Design the sliding vane for the second stage of an oil-sealed vacuum pump. Two identical vanes work back to back in one slot.

- Slot: 8 mm wide, straight through a steel rotor of 49.94 mm diameter.
- Bore: 60 mm, honed iron, its centre 5 mm from the rotor's axis. The vane's tip rubs on it at 1,400 rpm.
- The iron end plates are 35 mm apart.
- Two springs push the pair apart, 8.75 and 26.25 mm from one plate. Each is 4.5 mm in outside diameter, 38 mm long when free, at 1.06 N/mm.
- A loose pin, 3 × 40 mm, runs inside each spring and must never leave either vane.
- Exhaust gas at 1 bar presses on half the tip.
- It runs in mineral oil up to 80 °C, with some water vapour.
- 6,000 a year.

The tip rubs on iron in thin oil, so I mill the vane from phenolic laminate, which is light and tolerates scant oil. It is 7.92 mm thick in the 8 mm slot. Its length is 34.9 mm, which leaves 0.1 mm for swelling when hot and wet.

The tip is a full radius of 3.96 mm, because the contact point wanders as the rotor turns.

A height of 27 mm keeps 17 mm in the slot when the vane stands 10 mm out. The backs of the pair still stay 5 mm apart.

Gas pushes in with about 0.1 N/mm² × 35 × 4 mm = 14 N. Spring pockets 12 mm deep hold each spring at 29 to 30 mm, so two give 17 to 19 N. The pockets are 5 mm wide and leave 1.46 mm of wall on each side.

Holes of 3.2 mm go 6 mm deeper for the pins. From floor to floor the room is 41 to 42 mm, so a 40 mm pin floats but stays caught.

The model, in OpenSCAD:

```openscad
// Short vane.

$fn = 96;

SECOND_L = 35;
VANE_T = 8;
VANE_H = 27;
POCKET_D = 5;
POCKET_L = 12;
VANE_PLAY = 0.08;
VANE_END_PLAY = 0.1;
VANE_R = (VANE_T - VANE_PLAY) / 2;
GUIDE_D = 3;
GUIDE_SINK = 6;
eps = 0.01;

length = SECOND_L;
rows = [length / 4, 3 * length / 4];

// Hole along +x; point is the height of the drill's cone, 0 for a flat floor.
module drill(d, depth, point = 0) {
    rotate([0, 90, 0])
        rotate_extrude()
            polygon([[0, -eps], [d / 2, -eps], [d / 2, depth], [0, depth + point]]);
}

module vane_holes() {
    guide_hole_d = GUIDE_D + 0.2;
    for (z = rows) {
        // spring pockets
        translate([0, 0, z])
            drill(POCKET_D, POCKET_L);
        // guide pin holes
        translate([POCKET_L, 0, z])
            drill(guide_hole_d, GUIDE_SINK, guide_hole_d / 2 * tan(20));
    }
}

difference() {
    translate([0, 0, VANE_END_PLAY / 2])
        linear_extrude(length - VANE_END_PLAY)
            union() {
                translate([0, -VANE_R])
                    square([VANE_H - VANE_R, 2 * VANE_R]);
                translate([VANE_H - VANE_R, 0])
                    circle(VANE_R);
            }
    vane_holes();
}
```
